Design the spring that grips the wires in a push-in terminal. It lies in a brass channel, 18.8 mm long and open at both ends, with 5.5 mm of width free; the terminal's chamber round it is 19.1 mm long. Datum: the channel's floor, 9.7 mm from its rear end.

At the rear a lip runs up to x 0.7 with its underside at 7.7 mm; at the front another starts at x 1.4, at 6.9 mm. Supply wires of 0.5 to 2.5 mm² slide in under the rear lip and must hold pulls of 20 N on the thinnest and 50 N on the thickest. A plunger comes down at x -3.2 and opens this side by 2.1 mm. Fan leads of 0.3 to 0.75 mm² go under the front lip, and a 1.2 mm pin pushed in beside them releases them. Both sides must close fully when empty. Temperatures reach 55 °C in the room and more in the cabinet.

One strip serves both wires: a flat base with a leg bent back over it at each end. The legs rise at 41° and 44° when free, at 38° and 41° under the lips, and point inward, the way the wires go in. A wire pushes the leg aside; a pull on the wire drags the edge upright, and it bites harder.

The strip is stainless spring steel 301, 5 mm wide and 0.3 mm thick. The bends have a 1.2 mm inner radius, four thicknesses. The rear leg is the longer, 8.2 mm straight against 6.6 mm, because it must open 2.1 mm. With the plunger down, the stress is an estimated 1,500 MPa, at or above what hard strip springs back from; the grip and the set need testing.

If the legs only touch the lips, with no preload, any set or error in the bends leaves a gap when the terminal is empty. Both legs are therefore bent 3° less than they sit; free, their tips stand 0.28 and 0.20 mm above the lips' undersides. This raises the stress with the plunger down from about 1,300 to about 1,500 MPa, so some set is likely, and the test must show that the legs still press on the lips after it. The spring slides into the channel from the front. The rear leg slopes so that the lips press it down, but the front leg goes in edge first and must be held down until it is under its lip.

It is blanked lengthwise, so that the bends lie across the grain, and bent in the same tool. It isn't tumbled, since the edges must stay sharp.

CAD program (CadQuery, mm):

```python
"""Clamp spring. The long rear leg opens for a supply wire, the short front one grips a thin lead harder. Both rise steeply
from low bends, so that their edges bite even the thickest conductor, and a pull tightens them."""

import cadquery as cq
from math import asin, atan2, cos, hypot, pi, sin, sqrt

BAR_XS = (-9.7, 9.1)
BAR_H = 8.9
BAR_T = 0.6
LIP_DROP = 0.8
SPRING_W = 5
SPRING_T = 0.3
SPRING_R = 1.2
TIP_XS = (-2.7, 3.6)  # as they sit under the lips
PRELOAD = 3  # degrees by which each leg is bent less than it sits, so that it presses on its lip
LIP_TOPS = (BAR_H, BAR_H - LIP_DROP)


def leg(side):
    """The spring's rear (0) or front (1) leg: X of its bend's centre, its straight length, and its bend when free of the bar's lip."""
    outer = SPRING_R + SPRING_T
    centre = BAR_XS[side] + (outer, -outer)[side]
    reach, rise = abs(TIP_XS[side] - centre), LIP_TOPS[side] - 2 * BAR_T - outer
    chord = hypot(reach, rise)
    return centre, sqrt(chord**2 - outer**2), pi - (atan2(rise, reach) - asin(outer / chord)) - PRELOAD * pi / 180


def leg_point(side, radius, turn, along=0):
    """The point on a leg's bend at this radius and turn, moved along the tangent there."""
    way = (-1, 1)[side]
    return (
        leg(side)[0] + way * (radius * sin(turn) + along * cos(turn)),
        SPRING_R + SPRING_T - radius * cos(turn) + along * sin(turn),
    )


spring = cq.Workplane("XZ")
for side in (0, 1):
    centre, length, angle = leg(side)
    outer = SPRING_R + SPRING_T
    half = (
        cq.Workplane("XZ")
        .moveTo(0, 0)
        .lineTo(centre, 0)
        .threePointArc(leg_point(side, outer, angle / 2), leg_point(side, outer, angle))
        .lineTo(*leg_point(side, outer, angle, length))
        .lineTo(*leg_point(side, SPRING_R, angle, length))
        .lineTo(*leg_point(side, SPRING_R, angle))
        .threePointArc(leg_point(side, SPRING_R, angle / 2), (centre, SPRING_T))
        .lineTo(0, SPRING_T)
        .close()
        .extrude(SPRING_W / 2, both=True)
    )
    spring = spring.union(half)

result = spring
```
